The wiring room under a vacuum pump's motor is held at a few millibar and needs a removable floor that keeps the air out, 400 a year. It closes a 124 mm bore in the flat underside of the base; round the bore runs a recess 1.9 mm deep and 131 mm across for an O-ring of 124 × 2.5 mm, with no wall on its inner side, and six M5 threads lie on a 152 mm circle. Nothing may rise more than 5 mm into the bore, because of the wires, or spread past the base's 200 mm outline. Off the chamber, the 33 kg pump stands on six rubber feet, 20 mm across with M6 studs 9 mm long, which this part carries.

The job is a flat sealing face that also takes the feet. A disc turned from 6061-T6 and then drilled and tapped does both.

The O-ring's recess is open toward the bore, so a spigot 123.8 mm across and 3 mm high supplies the missing wall, 0.1 mm from the bore. The face beside it is plain and bolts down metal to metal, which squeezes the cord from 2.5 to 1.9 mm, or 24%.

The disc is 10 mm thick, enough for the feet's 9 mm studs. Air pressure asks for less: as a plate resting on its edge it sees 1.24 × 0.1 × (65.5 / 10)² = 5 MPa.

Screws and feet alternate every 30° on the 152 mm circle. That is outside the O-ring, so all twelve holes can go right through without leaking. At 172 mm across, the disc ends level with the outside of the feet, since 76 + 10 = 86 mm.

The part in OpenSCAD (millimetres):

```openscad
// Cover.

$fn = 96;

m5_clearance = 5.5;
edge = 0.8;
gallery_r = 62;
cover_r = 86;
cover_t = 10;
cover_screws = [76, 6, 15];  // radius, count, start angle
feet = [76, 6, 45];
foot_hole_r = 3;
rim_t = 3;
eps = 0.1;

cover_outside = [
    [cover_r - edge, -cover_t],
    [cover_r, edge - cover_t],
    [cover_r, 0],
    [gallery_r - 0.1, 0],
    [gallery_r - 0.1, rim_t - 0.5],
    [gallery_r - 0.6, rim_t]
];

module turned(section) {
    rotate_extrude($fn = 360)
        polygon(section);
}

module polar_holes(pattern, r) {
    for (i = [0 : pattern[1] - 1])
        rotate([0, 0, pattern[2] + i * 360 / pattern[1]])
            translate([pattern[0], 0, -cover_t - eps])
                cylinder(r = r, h = cover_t + 2 * eps);
}

module cover() {
    difference() {
        turned(concat([[0, -cover_t]], cover_outside, [[0, rim_t]]));
        polar_holes(cover_screws, m5_clearance / 2);
        polar_holes(feet, foot_hole_r);
    }
}

cover();
```
